Under one end housing of a 220 V light fixture, this part carries the mains terminals and the earth point above a stainless channel floor 0.5 mm thick. The bought terminal strip has three poles, is 23 mm long and 16.5 wide, and takes two M2.5 x 10 screws 8 mm apart; their heads seat 6.4 mm above its base. The earth point is a bought M4 clinch standoff, of the hardened stainless kind for stainless sheet, 6 mm long, for a 7.1 mm hole, and takes a lug 8 mm across. Centred on the part there is room for 40 mm across the channel, between the housing's skirts, and 40 mm along it. The screw ends must not touch the floor. It bears the pull of screwdriver and wires, and is the main earth joint. 20,000 a year.

Each strip screw reaches 3.6 mm below the strip's base, so the strip needs a raised deck. A hat section gives one: 6.5 mm high, with 5 mm free beneath, and a flat foot 7 mm wide on each side for two spot welds.

It is 1.5 mm 304 stainless, thick enough to clinch the earth post. For the small screws, 1.5 mm holds only three turns of thread, so each hole is drawn into a collar 1 mm deeper: 2.5 mm, or five turns.

The strip sits 6 mm to one side of the middle and the earth post 11 mm to the other, which leaves 1.5 mm between strip and lug. The whole is 38 mm across the channel and 39 along it. A progressive die draws, taps and folds it, with bends at a radius of one thickness.

The part in OpenSCAD (millimetres):

```openscad
// Terminal bracket.

$fn = 96;

POST_D = 7.1;
BRACKET_W = 38;
BRACKET_H = 6.5;
BRACKET_T = 1.5;  // thickness and inside radius
BRACKET = [8, BRACKET_H - 4 * BRACKET_T, 7];  // straight runs: half top, web, foot
STRIP_AT = -6;
EARTH_AT = 11;
STRIP_SCREW = 2.5;
STRIP_COLLAR = 1;
STRIP_PITCH = 8;
STRIP_TAPS = [for (s = [-1, 1]) [STRIP_AT + s * STRIP_PITCH / 2, 0]];

top = BRACKET[0];
web = BRACKET[1];
foot = BRACKET[2];
inner = BRACKET_T;      // bend radii
outer = 2 * BRACKET_T;

eps = 0.01;

// Quarter bend about c, from angle a to angle b
function bend(c, r, a, b) =
    let (n = $fn / 4)
    [for (i = [0:n]) c + r * [cos(a + (b - a) * i / n), sin(a + (b - a) * i / n)]];

// The folded sheet: half the section, mirrored
module bracket() {
    upper = [top, -outer];
    lower = [top + outer + inner, -outer - web];
    toe = lower[0] + foot;
    half = concat(
        bend(upper, outer, 90, 0),
        bend(lower, inner, 180, 270),
        [[toe, BRACKET_T - BRACKET_H], [toe, -BRACKET_H]],
        bend(lower, outer, 270, 180),
        bend(upper, inner, 0, 90)
    );
    mirrored = [for (i = [len(half) - 1:-1:0]) [-half[i][0], half[i][1]]];

    rotate([90, 0, 90])
        linear_extrude(BRACKET_W, center = true)
            polygon(concat(half, mirrored));
}

// Collars under the strip screws
module collars() {
    h = BRACKET_T + STRIP_COLLAR;
    for (p = STRIP_TAPS)
        translate([p[0], p[1], -h])
            cylinder(d = STRIP_SCREW + BRACKET_T, h = h);
}

module hole(p, d) {
    translate([p[0], p[1], -BRACKET_H - eps])
        cylinder(d = d, h = BRACKET_H + 2 * eps);
}

difference() {
    union() {
        bracket();
        collars();
    }
    for (p = STRIP_TAPS)
        hole(p, STRIP_SCREW);
    hole([EARTH_AT, 0], POST_D);
}
```
